- Connects a robot's arm to its shoulder shaft. Levels are along the shaft, outward positive, from the arm's pivot point.
- Shaft: 16 mm, ending at +10, with a key 5 x 5 x 16 mm centred at +1 and sunk 3 mm. Opposite is a flat, 0.8 mm deep, for an M4 set screw at +6.5.
- The arm's core is a 5 mm plate of S355 steel lying from -1.5 to +3.5. Its angle to the key must be right.
- Worst loads, from 80 N on the arm: 44 N m about the shaft, held by a stop beyond it, or 43 N m bending the arm outward.
- A cable crosses the shaft's end from +11.8. The inner cover has a 34.6 mm hole round the shaft.
- The arm must come off with one hex key.
- 600 a year.

Torque goes through the key: 44 N m at 8.7 mm is 5.1 kN, on about 11 x 2.1 mm of keyway side. That is 220 MPa, so the hub is C45 steel. Aluminium would be close to its limit.

I turn it from bar as a 26 mm spigot with a 34 mm flange, 15.5 mm long in all. The arm's plate slips over the spigot, rests on the flange and is furnace brazed there. Brazing joins the full ring, where screws would find no room. When the arm is pulled outward, the braze on spigot and flange holds the plate. The flange fits inside the cover's hole.

A flat, milled 12 mm from the axis, fits a matching edge in the plate and sets the arm's angle to the keyway before brazing. The set screw's thread goes through the same flat, with 4 mm of metal, and only keeps the hub from sliding off. The keyway is broached opposite and leaves 2.7 mm of wall behind the middle of its floor, and 2.4 mm at the floor's corners.

The model, in CadQuery:

```python
"""Flipper hub."""

import cadquery as cq

HUB_D = 26
HUB_FLAT = 12
HUB_FLANGE = 34
HUB_LEVELS = (-5, -1.5, 3.5, 10.5)
HUB_SET = 6.5
SHOULDER_BEARING = (12, 28, 8)
KEY_W = 5
KEY_DEPTHS = (3, 2.3)

(low, seat, _, end), bore = HUB_LEVELS, SHOULDER_BEARING[0] / 2 + 2

# Flanged blank with its bore, chamfered at both ends
hub = (
    cq.Workplane("XY", origin=(0, 0, low))
    .circle(HUB_FLANGE / 2)
    .extrude(seat - low)
    .faces(">Z")
    .workplane()
    .circle(HUB_D / 2)
    .extrude(end - seat)
    .faces(">Z")
    .workplane()
    .hole(2 * bore)
    .faces("<Z or >Z")
    .edges()
    .chamfer(0.5)
)

# Flat above the flange
flat = cq.Workplane("XY", origin=(0, HUB_FLAT, seat)).box(
    HUB_D, HUB_D, HUB_D, centered=(True, False, False)
)

# Set screw hole through the flat
set_hole = cq.Workplane("XZ", origin=(0, 0, HUB_SET)).circle(4 / 2).extrude(-HUB_D / 2)

# Keyway opposite the flat
key_reach = bore + KEY_DEPTHS[1]
keyway = cq.Workplane("XY", origin=(0, -key_reach / 2, 0)).box(KEY_W, key_reach, 200)

result = hub.cut(flat).cut(set_hole).cut(keyway)
```
